The wheel-side half of a dog toy's gearbox carries the wheel. Origin on the wheel axis in the joint plane with the case, z outward, y up. 100,000 a year.

- **Two bronze bushes**, 5 × 9 × 5, at z = −1.1 to 3.9 and 4.8 to 9.8. Under a dog's paw the outer takes 180 N and the inner 105 N the other way.
- **Two 1.5 × 16 gear pins** at (7.0, −0.13) and (3.63, 7.13), ending at z = 2.8 and 3.2. Their gears end at −5.1 and −1.1.
- **Axle gear**, 5.8 radius, ending at z = −1.3.
- **Case**: outside radius 15.2, cut at x = −9.7 and 14.2 and y = −8.4; wall 0.95; screw bosses at (11.55, 6.65) and (−7.9, 4).
- **Weight** below: M2 thread at (0, −12) in a 7.1 mm wide notch, its floor at z = 0.
- **Wheel hub**: boss of 4.15 radius from z = 9.95; ribs from z = 12.7.
- **Shells** grip you outside the outer bush. Inside them there's 15.5 radius, and z = 4.2 away from the axle, except at two 1 mm ribs across, at y = 10 and −7.75, which reach in to z = 1.55 and hold the gearbox endwise.

Hair and drool must stay out without drag.

Both bushes and both pins sit in this one piece, so the centres of the two slower stages depend mostly on a single moulding. Glass-filled nylon keeps them stiff.

The bushes press into 8.92 mm seats from either end of a nose of 6.25 mm radius. Two mould pins form the seats and meet at a thin web between them. The wall round the outer bush is about 1.6 mm, and the shells grip it there, so the 180 N hardly bends the nose. The nose runs on to z = 12, which is 2 mm over the hub's boss. Filled with grease, that gap keeps dirt out and doesn't rub.

The pins press into blind holes of 1.49 mm, closed at the end so nothing leaks. The first gear's thrust sleeve is cut to a half, because the axle gear passes close to its pin.

The plate is 1.4 mm thick, with a 0.7 mm spigot and a tapered rim that lead it into the case. A 7 mm tongue fits the weight's notch and takes its screw.

CAD program (FreeCAD, mm):

```python
"""Gearbox lid."""

import math
import FreeCAD as App
import Part
from FreeCAD import Vector

DRAFT = 1
CORNER_R = 0.4
MOTOR_X = 29.5
MOTOR_Z = -4
FINE, COARSE = (0.4, 12, 28, 0.3), (0.5, 10, 22, 0.35)
PINION_LEAD = 0.3
FIRST_X = 31.5
FIRST_L = 6.4
SECOND_X = 34.9
SECOND_L = 7
PIN_D = 1.5
PIN_L = 16
PIN_XS = (29.8, 30.2)
PIN_PRESS = 0.01
FIRST_PIN_R = 7
GEAR_PLAY = 0.1
THRUST_D = 3.2
PIN_CAP = 0.7
CASE_R = 15.2
CASE_SIDE = 14.2
CASE_SHORT = 9.7
CASE_BOTTOM = 8.4
CASE_H = 13.5
CASE_WALL = 0.95
CASE_SCREWS, CASE_BOSS_D = [(11.55, 6.65), (-7.9, 4)], 3.5
LID_T, LID_TONGUE_W, SPIGOT_H, SPIGOT_GAP, SPIGOT_LEAD = 1.4, 7, 0.7, 0.05, 0.5
NOSE_R, NOSE_END = 6.25, 55  # the nose reaches over the hub's boss: a greased labyrinth that doesn't drag
BUSH_D = 9
BUSH_L = 5
BUSH_PRESS = 0.08
BUSH_XS = (41.9, 47.8)
AXLE_HOLE = 6
KEEL_SCREW_Z = -12
SMALL_CLEAR = 2
M2_CLEAR = 2.3
LID_X = MOTOR_X + CASE_H


def centre_distance(stage):
    return stage[0] * (stage[1] + stage[2]) / 2


def pin_place(radius, other, distance):
    """The point at a radius from the axle that lies a distance on from another axis."""
    reach = math.hypot(*other)
    angle = math.atan2(other[1], other[0]) + math.acos((radius ** 2 + reach ** 2 - distance ** 2) / (2 * radius * reach))
    return radius * math.cos(angle), radius * math.sin(angle)


MOTOR_AT = (0, MOTOR_Z)
FIRST_AT = pin_place(FIRST_PIN_R, MOTOR_AT, centre_distance(FINE))
SECOND_AT = pin_place(centre_distance(COARSE), FIRST_AT, centre_distance(FINE))
PIN_ATS = (FIRST_AT, SECOND_AT)


def case_outline(inset=0, z=0):
    disc = Part.Face(Part.Wire(Part.makeCircle(CASE_R - inset, Vector(0, 0, z))))
    frame = Part.makePlane(CASE_SHORT + CASE_SIDE - 2 * inset, 2 * CASE_R, Vector(inset - CASE_SHORT, inset - CASE_BOTTOM, z))
    return disc.common(frame).Faces[0]


def half_disc(radius, back, z):
    """The outline of a disc at the first pin, cut off a little behind its centre."""
    x, y = FIRST_AT
    half = math.sqrt(radius ** 2 - back ** 2)
    low, high = Vector(x - back, y - half, z), Vector(x - back, y + half, z)
    return Part.Wire([Part.Arc(low, Vector(x + radius, y, z), high).toShape(), Part.LineSegment(high, low).toShape()])


inner, outer = BUSH_XS[0] + BUSH_L - LID_X, BUSH_XS[1] - LID_X
nose, seat = NOSE_END - LID_X, (BUSH_D - BUSH_PRESS) / 2
pin_ends, pin_hole, spigot = [x + PIN_L - LID_X for x in PIN_XS], (PIN_D - PIN_PRESS) / 2, CASE_WALL + SPIGOT_GAP

# the plate, whose lower edge stands on the keel and whose tongue lies in the keel's notch
plate = case_outline().extrude(Vector(0, 0, LID_T))
half_w = LID_TONGUE_W / 2
neck_w, tip_w = half_w - SPIGOT_LEAD, half_w - 3 * SPIGOT_LEAD
shoulder, tip = 3 * SPIGOT_LEAD - CASE_R, -3 * SPIGOT_LEAD - CASE_R
tongue = Part.Face(Part.makePolygon([
    Vector(-tip_w, tip, 0), Vector(tip_w, tip, 0), Vector(neck_w, shoulder, 0), Vector(half_w, shoulder, 0),
    Vector(half_w, 0, 0), Vector(-half_w, 0, 0), Vector(-half_w, shoulder, 0), Vector(-neck_w, shoulder, 0), Vector(-tip_w, tip, 0),
])).extrude(Vector(0, 0, LID_T))
tongue = tongue.common(Part.makeCylinder(CASE_R, LID_T))

nose_h = nose - LID_T
nose_cone = Part.makeCone(NOSE_R, NOSE_R - nose_h * math.tan(math.radians(DRAFT)), nose_h, Vector(0, 0, LID_T))
lid = plate.fuse([tongue, nose_cone]).removeSplitter()
lid = lid.makeFillet(CORNER_R, [e for e in lid.Edges if isinstance(e.Curve, Part.Circle) and abs(e.Curve.Radius - NOSE_R) < 1e-4])

spigot_plate = case_outline(spigot, -SPIGOT_H).extrude(Vector(0, 0, SPIGOT_H))
spigot_plate = spigot_plate.cut([
    Part.makeCylinder(CASE_BOSS_D / 2 + spigot - CASE_WALL, 3 * SPIGOT_H, Vector(x, y, -2 * SPIGOT_H)) for x, y in CASE_SCREWS
])

# a tapered rim leads the spigot into the case
rim = Part.makeLoft([
    case_outline(spigot + more, -depth).OuterWire for more, depth in ((0, SPIGOT_H), (0.4, SPIGOT_H + SPIGOT_LEAD))
], True, True)
rim = rim.cut(case_outline(spigot + 1.2, -2 * SPIGOT_H).extrude(Vector(0, 0, 2 * SPIGOT_H)))
for x, y in CASE_SCREWS:
    rim = rim.cut(Part.makeCylinder(CASE_BOSS_D / 2 + SPIGOT_LEAD, 2 * SPIGOT_H, Vector(x, y, -2 * SPIGOT_H)))

# thrust faces; that of the first gear is a half sleeve, open toward the output gear
second_thrust = SECOND_X + SECOND_L + GEAR_PLAY - LID_X
second_face = Part.makeCylinder(THRUST_D / 2, 1, Vector(*SECOND_AT, second_thrust))
first_thrust = FIRST_X + FIRST_L + GEAR_PLAY - LID_X
sleeve_r, spread = THRUST_D / 2 + 0.4, -first_thrust * math.tan(math.radians(DRAFT))
sleeve = Part.makeLoft([half_disc(sleeve_r, 0, first_thrust), half_disc(sleeve_r + spread, spread, 0)], True, True)

# blind seats, into which the gear pins are pressed
seat_h = max(pin_ends) + PIN_CAP - LID_T
pin_seats = [
    Part.makeCone(sleeve_r, sleeve_r - seat_h * math.tan(math.radians(5)), seat_h, Vector(*at, LID_T)) for at in PIN_ATS
]
for piece in [spigot_plate, rim, second_face, sleeve] + pin_seats:
    lid = lid.fuse(piece).removeSplitter()

for at, mouth, pin_end in zip(PIN_ATS, (-SPIGOT_H, second_thrust), pin_ends):
    lid = lid.cut(Part.makeCylinder(pin_hole, pin_end - mouth, Vector(*at, mouth)))
    lid = lid.cut(Part.makeCone(pin_hole + PINION_LEAD, pin_hole, PINION_LEAD, Vector(*at, mouth)))
    lid = lid.cut(Part.makeCylinder(pin_hole + PINION_LEAD, PIN_L, Vector(*at, mouth - PIN_L)))

# bush seats with their lead-ins
bush_end, mouth = outer + BUSH_L, BUSH_D / 2 + 0.05
profile = [(0, -SPIGOT_H), (seat + 0.3, -SPIGOT_H), (seat, 0.3 - SPIGOT_H), (seat, inner), (AXLE_HOLE / 2, inner), (AXLE_HOLE / 2, outer), (seat, outer),
           (seat, bush_end - 0.3), (mouth, bush_end), (mouth + 0.02, nose - 0.3), (mouth + 0.3, nose), (0, nose), (0, -SPIGOT_H)]
bore = Part.Face(Part.makePolygon([Vector(r, 0, z) for r, z in profile]))
lid = lid.cut(bore.revolve(Vector(0, 0, 0), Vector(0, 0, 1), 360))

for x, y in CASE_SCREWS:
    lid = lid.cut(Part.makeCylinder(SMALL_CLEAR / 2, LID_T, Vector(x, y, 0)))
lid = lid.cut(Part.makeCylinder(M2_CLEAR / 2, LID_T, Vector(0, KEEL_SCREW_Z, 0)))

result = lid.removeSplitter()
Part.show(result)
```
